Two jaws rock on a pin and grip a packet in plastic film. This spring shuts them by pushing their finger ends apart. Positions are from the pin's axis.

- The lips are 17 mm from the pin. They must hold a 250 g packet at a film friction of 0.2, which takes about 6.1 N between them.
- Shut, the jaws' backs stand at 32°, finger ends apart. They close by 65° when pinched fully open.
- Each back's inner face is 7.4 mm from the axis. It is flat up to 13.8 mm above the pin, where a turned-up end begins.
- A spacer on the pin is 8 mm across; the space along the pin is 8.5 mm.
- Finger force, 12 mm above the pin: 20 N at most.
- About 2200 openings in its life, indoors.
- 800,000 a year.

A torsion coil round the pin fits the space and needs no fixing, since each straight leg seats itself in the corner of a jaw.

The wire is 1.1 mm spring steel, the mean coil 10 mm and the body 6.4 turns. With the legs' share the rate is 206,000 × 1.1⁴ / (64 × 10 × 6.7) = 70 N mm per radian. Wound up by 95° in the shut clip, it gives 117 N mm, or 6.8 N at the lips.

Fully open it reaches 160° and 197 N mm, which is 16 N at the finger. The stress is then about 1640 MPa, near the 1700 or so that this wire springs back from. Life at the full stop is still to be tested.

Pinching winds the coil tighter, the right way to load it. The bore shrinks from 8.9 to 8.6 mm and still clears the 8 mm spacer. The coil, up to 8.4 mm wide, fits its 8.5 mm space.

The wire is zinc plated, then baked against hydrogen cracking.

The model, in CadQuery:

```python
"""Clip spring, drawn as it sits in the shut clip, already wound up by 95°.

Coil it to its free form: legs 142° apart, 6.1 turns, mean coil 10.4 mm.
"""

from math import atan2, cos, degrees, hypot, radians, sin, sqrt
import cadquery as cq

JAW_T = JAW_BEND = 0.61  # 24 gauge strip
JAW_CORNER = JAW_T + JAW_BEND
BACK = 8
FINGER = 15
VEE = 32
SPRING_WIRE = 1.1
COIL_R = 5
COILS = 6
COIL_PITCH = 1.12
LEG_TIP = (BACK - JAW_T - SPRING_WIRE / 2, FINGER - JAW_CORNER)
LEG = sqrt(hypot(*LEG_TIP) ** 2 - COIL_R ** 2)
LEG_SPLAY = VEE / 2 + degrees(atan2(*LEG_TIP) - atan2(COIL_R, LEG))
COIL_WRAP = 360 * COILS + 180 - 2 * LEG_SPLAY
COIL_W = COIL_PITCH * COIL_WRAP / 360


def spring_path():
    """Coil along z; the first leg lies along y."""
    coil = cq.Wire.makeHelix(
        COIL_PITCH, COIL_W, COIL_R, center=cq.Vector(0, 0, -COIL_W / 2)
    ).Edges()[0]
    start, end = coil.startPoint(), coil.endPoint()
    angle = radians(COIL_WRAP + 90)
    first_leg = cq.Edge.makeLine(start + cq.Vector(0, -LEG, 0), start)
    last_leg = cq.Edge.makeLine(
        end, end + cq.Vector(LEG * cos(angle), LEG * sin(angle), 0)
    )
    return cq.Wire.assembleEdges([first_leg, coil, last_leg])


path = spring_path()
d = SPRING_WIRE

result = (
    cq.Workplane("ZX", origin=(COIL_R, -LEG, -COIL_W / 2))
    .circle(d / 2)
    .sweep(path, transition="transformed")
)
```
